A household robot vacuum of about 3 kg, loaded, drives on two wheels and needs a tyre for them. The wheel hub is a plain ABS drum, 59 mm in diameter and 18 mm wide, with 0.7° of draft. The axle runs 34 mm above the floor, which fixes the rolling diameter at 68 mm.

Each wheel carries up to 15 N and pulls up to 18 N at the tread. It runs at 0.3 m/s on tiles, wood and short carpet, and must climb door sills without marking the floor or humming. Wet patches from the mop are normal. A fixed hood surrounds the wheel at a radius of 35.3 mm, and 21 mm of width are free. We need 100,000 a year, and the tyre must never creep on its drum.

Grip on wet tiles and on the edge of a sill asks for a soft tread with edges, while a quiet run asks for unbroken contact. I use TPE moulded straight over the hub. It bonds to ABS, so there is no ring to stretch on and no glue. The bond carries 18 × 34 / 29.5 = 21 N over about 3,300 mm², which is next to nothing.

There are two rows of 24 lugs, 1.8 mm deep, with about 2.7 mm of solid rubber beneath them. Each lug covers 64% of its pitch, and the rows are staggered by half a pitch, so one row is always on the floor. The mould parts between the rows, and each row is drafted away from that line. The tyre is therefore 68 mm across in the middle and 0.2 mm less at its edges, which leaves 1.3 mm to the hood.

The part in CadQuery (millimetres):

```python
"""Tyre. Two staggered rows of lugs."""

import math
import cadquery as cq

DRAFT = 0.7
WHEEL_D = 68
TYRE_W = 18
HUB_D = 59
TREAD = 1.8
LUGS = 24


def polar(r, angle, about=(0, 0)):
    return about[0] + r * math.cos(math.radians(angle)), about[1] + r * math.sin(math.radians(angle))


def drafted_disc(d, z0, z1):
    """A round from z0 up to z1, where it has its size d0 or d1."""
    return cq.Workplane(obj=cq.Solid.makeCone(d[0] / 2, d[1] / 2, z1 - z0, cq.Vector(0, 0, z0)))


def hub_body():
    """The hub, HUB_D wide at the top and narrower below."""
    small = HUB_D - 2 * TYRE_W * math.tan(math.radians(DRAFT))
    return drafted_disc((small, HUB_D), -TYRE_W / 2, TYRE_W / 2)


r, step = WHEEL_D / 2, 360 / LUGS

# the floor between the lugs is a regular polygon with its corners under the lugs
floor_d = 2 * (r - TREAD) * math.cos(math.radians(0.13 * step)) / math.cos(math.radians(step / 2))
row = cq.Workplane("XY").polygon(LUGS, floor_d).extrude(TYRE_W / 2, taper=DRAFT)

# one lug, its flanks run on into the floor and out past the rim
a, b = polar(r - TREAD, 0.37 * step), polar(r, 0.32 * step)
dx, dy = (b[0] - a[0]) / 2, (b[1] - a[1]) / 2
inner, outer = (a[0] - dx, a[1] - dy), (b[0] + dx, b[1] + dy)
lug = (
    cq.Workplane("XY")
    .polyline([(inner[0], -inner[1]), (outer[0], -outer[1]), outer, inner])
    .close()
    .extrude(TYRE_W / 2, taper=DRAFT)
)
for k in range(LUGS):
    row = row.union(lug.rotate((0, 0, 0), (0, 0, 1), k * step))

# the rim trims the lugs; its seam lies between two of them
rim_top = WHEEL_D - TYRE_W * math.tan(math.radians(DRAFT))
rim = drafted_disc((WHEEL_D, rim_top), 0, TYRE_W / 2).rotate((0, 0, 0), (0, 0, 1), step / 2)
row = row.intersect(rim).rotate((0, 0, 0), (0, 0, 1), step / 4)

# the other row is the same one turned over, which staggers the lugs
tyre = row.union(row.rotate((0, 0, 0), (1, 0, 0), 180)).cut(hub_body())

result = tyre
```
